Fingers and cable ends must stay out of a fan at the back of a hired motor, where people work close by.
- Fan: 150 mm frame with four ears; M4 screws on a 162 circle at 45°.
- Air enters between a 68 mm hub and a 144 mm bore. The blades begin 15 mm below the frame's front face.
- Flow about 165 m³/h; the guard should take little of it.
- It gets knocked in transport, and rained on.
- 1,000 a year.

A flat sheet on the fan's front face is enough, since the blades lie 15 mm behind it. The guard is laser-cut from 1.9 mm S235, tumbled to take off the burrs and zinc-plated against rain. It follows the outline of the fan and its ears, so nothing sticks out to catch.

Five rings of slots, 6 mm wide, keep fingers out. They lie at radii from 37 to 69 mm, over the open part of the fan. The middle stays solid to a radius of 34 mm, where the hub blocks the air anyway. Eight spokes, 3 mm wide, tie the 2 mm rings between the slots together.

About 9,000 mm² stays open, some 70% of the fan's annulus. At 165 m³/h the air passes at about 5 m/s.

CAD program (CadQuery, mm):

```python
"""Fan guard."""

import math
import cadquery as cq

CLEARANCE = {3: 3.4, 4: 4.5, 5: 5.5, 8: 9}
FAN_D = 150
FAN_PCD = 162
FAN_POST_D = 11
GUARD_T, GUARD_SLOT, GUARD_RADII, GUARD_SPOKES, GUARD_SPOKE = 1.9, 6, (37, 45, 53, 61, 69), 8, 3


def fan_outline(thickness):
    """The fan's ring with its four posts."""
    posts = (
        cq.Workplane("XY")
        .polarArray(FAN_PCD / 2 - FAN_POST_D / 2, 45, 360, 4)
        .slot2D(2 * FAN_POST_D, FAN_POST_D)
        .extrude(thickness)
    )
    return (
        cq.Workplane("XY")
        .circle(FAN_D / 2)
        .extrude(thickness)
        .union(posts)
        .edges("|Z")
        .filter(lambda e: abs(math.hypot(e.Center().x, e.Center().y) - FAN_D / 2) < 0.01 and abs(e.Center().y) > 1)
        .fillet(3)
        .faces(">Z")
        .workplane(origin=(0, 0, 0))
        .polarArray(FAN_PCD / 2, 45, 360, 4)
        .hole(CLEARANCE[4])
    )


def arc_slot(r, start, end, width, thickness):
    """A round-ended slot along an arc about the origin, angles in radians."""

    def polar(radius, angle, along=0):
        return (
            radius * math.cos(angle) - along * math.sin(angle),
            radius * math.sin(angle) + along * math.cos(angle),
        )

    mid, half = (start + end) / 2, width / 2
    return (
        cq.Workplane("XY")
        .moveTo(*polar(r + half, start))
        .threePointArc(polar(r + half, mid), polar(r + half, end))
        .threePointArc(polar(r, end, half), polar(r - half, end))
        .threePointArc(polar(r - half, mid), polar(r - half, start))
        .threePointArc(polar(r, start, -half), polar(r + half, start))
        .close()
        .extrude(thickness)
    )


guard = fan_outline(GUARD_T)
for r in GUARD_RADII:
    spoke = (GUARD_SPOKE + GUARD_SLOT) / 2 / r
    slot = arc_slot(r, spoke, 2 * math.pi / GUARD_SPOKES - spoke, GUARD_SLOT, GUARD_T).val()
    slots = cq.Workplane("XY").polarArray(0, 0, 360, GUARD_SPOKES).eachpoint(lambda loc: slot.moved(loc))
    guard = guard.cut(slots)

result = guard
```
